An upright circuit board rides on a turning drive, and leads up to 4 mm thick slide over its edge as the drive turns. They would chafe on the bare laminate, so the edge needs a guard that bends them no tighter than 8 mm in radius. The board is 1.6 mm thick. It has two holes of 3.2 mm, 32 mm apart, in a line 4 mm inside the edge, and the exposed edge runs from 10 mm above the upper hole to 8 mm below the lower one. A round motor of 28.2 mm radius stands beside it, its axis 47 mm from the line of holes. The place is dry room air. We build 300 a year.

Leads that slide need a smooth, round, slippery surface, so the guard is a turned acetal rod.

Its diameter is 18.5 mm. That gives a bend radius of 9.25 mm, above the 8 mm asked, and leaves about 10 mm to the motor. It is 61 mm long and stands 4 mm and 7 mm past the ends of the exposed edge, so no lead meets a corner of the board. The ends are chamfered, 1 mm above and 2 mm below.

A slot 1.8 mm wide takes the 1.6 mm board. Its floor lies 4.2 mm beyond the rod's axis, which puts the board's holes on the axis.

Two M3 screws cross the slot there. Their heads sink 4.5 mm into one cheek and their threads hold in the other, so they pull both cheeks on to the board. No nut or screw head is left for a lead to catch on.

CAD program (build123d, mm):

```python
"""Cable guard. A round edge on the board, over which the leads slide as the drive turns.

The rod's axis is the z axis, and its slot opens to +y. Heights count from a face of the machine 266 mm above the board's upper hole.
BOARD_TAB_Y and GUARD_Y count from the motor's axis.
"""

import math
from build123d import *

UP = (0, 0, 1)
RIGHT = (1, 0, 0)
CLEARANCE = {2: 2.4, 2.5: 2.9, 3: 3.4, 4: 4.5, 5: 5.5, 6: 6.6}
COUNTERBORE = {2.5: 5, 3: 6, 4: 8, 5: 9.5, 6: 11}


def seat(x, y, z, way=UP):
    """The mouth of a hole, or the seat of a screw's head; its z axis points out of the work."""
    return Plane(origin=(x, y, z), z_dir=way).location


BOARD_T = 1.6
BOARD_TAB_Y = -37
GUARD_D, GUARD_Y, GUARD_Z, GUARD_SCREWS_Z, GUARD_SCREW_SUNK = 18.5, -33, (-252, -313), (-266, -298), 4.5


def section(points):
    """Half a section through a round piece: (radius, height), and a chamfer as a third number."""
    corners = []
    for k, (r, z, *cut) in enumerate(points):
        here = Vector(r, z)
        corners += [here + (Vector(*points[n % len(points)][:2]) - here).normalized() * cut[0] for n in (k - 1, k + 1)] if cut else [here]
    with BuildSketch(Plane.XZ) as half:
        Polygon(*corners, align=None)
    return half.sketch


def turn(points, mode=Mode.ADD):
    revolve(section(points), Axis.Z, mode=mode)


def block(xs, ys, zs, mode=Mode.ADD):
    with Locations((sum(xs) / 2, sum(ys) / 2, sum(zs) / 2)):
        Box(abs(xs[1] - xs[0]), abs(ys[1] - ys[0]), abs(zs[1] - zs[0]), mode=mode)


def both(size, middle=0):
    return middle - size / 2, middle + size / 2


def hole(steps, places, point=False):
    """A stepped hole at each place: (diameter, depth) pairs along its wall, from the mouth down."""
    d, depth = steps[-1]
    wall = [(0, 0), *[(d / 2, -depth) for d, depth in steps], (0, -depth - (d / 2 * math.tan(math.radians(20)) if point else 0))]
    cutter = revolve(section(wall), Axis.Z, mode=Mode.PRIVATE)
    with Locations(*places):
        add(cutter, mode=Mode.SUBTRACT)


GUARD_SLOT_W, GUARD_SLOT_FLOOR = BOARD_T + 0.2, BOARD_TAB_Y - GUARD_Y - 0.2

r = GUARD_D / 2
with BuildPart() as guard:
    turn([(0, GUARD_Z[0]), (r, GUARD_Z[0], 1), (r, GUARD_Z[1], 2), (0, GUARD_Z[1])])
    block(both(GUARD_SLOT_W), (GUARD_SLOT_FLOOR, r), GUARD_Z, Mode.SUBTRACT)
    hole([(COUNTERBORE[3], 0), (COUNTERBORE[3], GUARD_SCREW_SUNK), (CLEARANCE[3], GUARD_SCREW_SUNK), (CLEARANCE[3], r), (3, r), (3, GUARD_D)], [seat(r, 0, z, RIGHT) for z in GUARD_SCREWS_Z])

result = guard.part
```
